Please design one washer for two jobs in a vacuum coating machine, six per machine and 60 a year. All are held by M12 cap screws with heads 18 mm across and 12 mm high.

Job one, four places: it carries a hanging aluminium plate, about 140 N each, at up to 200 °C in vacuum. The screw pulls the washer against the end of an 18 mm spigot. The plate has a slot of 23 × 18.2 mm round the spigot and must slide 2.5 mm either way on the washer. Washer and screw head share a pocket 19 mm deep, with 42 mm free round the axis.

Job two, two places: it keeps a hub (bore 50, end face 78 across) and a pulley (bore 45, boss 80) on their shaft. The shaft ends 0.5 mm inside each. Keys carry the torque. The hub carries a table that runs at up to 200 °C in the same vacuum.

Both jobs want a flat disc that bridges a hole, so the larger hole sets the size. Over the hub's 50 mm bore, a disc of 69.85 mm bears on a ring almost 10 mm wide. This is a stock bar diameter, so the outside needs no cut. In the pocket its radius of 35 mm stays 7 mm inside the free 42, and it covers the plate's slot at both ends of the slide.

The pocket sets the thickness: 19 mm less the 12 mm screw head leaves 7, and 6 mm keeps 1 mm clear. The bore is 13 mm, which passes the M12 screw and still leaves a seat on the 18 mm spigot.

On the shaft, 6 mm is too thin for a fully tightened M12 screw. The washer bridges the hub's 50 mm bore, and a pull F stresses the edge of its own bore to about 2.1 F/t². The hub's washer can get as hot as the table, and at 200 °C 304L yields at only about 120 MPa, so 2.1 kN would be its limit. Full tightening gives about 25 kN, twelve times as much, and would dish a 304L washer onto the shaft's end. A low torque alone wouldn't save it: the hub is 60 mm of 316L on a 17-4PH shaft, and by 200 °C it outgrows the shaft by about 0.06 mm. The washer bends only about 0.011 mm per kN, so this adds about 5.5 kN.

The pocket leaves no room for a thicker washer, so I make it of a stronger steel, 17-4PH in condition H1025. This yields at about 800 MPa at 200 °C, which allows 13.7 kN. Full tightening is still too much, so the two shaft screws are tightened to only 4 N m, over their serrated lock washers. That gives about 1.7 kN cold. Hot, it becomes 7.2 kN and 420 MPa, about half the yield. The cold pull is ample to keep hub and pulley in place, as the keys carry the torque, the table's weight presses the hub onto the shaft's shoulder, and the pulley weighs only 35 N. The assembly drawing must state this torque.

Like 304L, 17-4PH suits vacuum at 200 °C without a coating. The lathe faces, drills and parts it from bar that is bought already aged. Making one washer for both jobs gives a batch of 60 in place of two small ones.

The model, in CadQuery:

```python
"""Thrust washer, of 17-4PH in condition H1025. On the shaft, its M12 screw is tightened to only 4 N m."""

import cadquery as cq

result = cq.Workplane("XY").circle(69.85 / 2).circle(13 / 2).extrude(6)
```
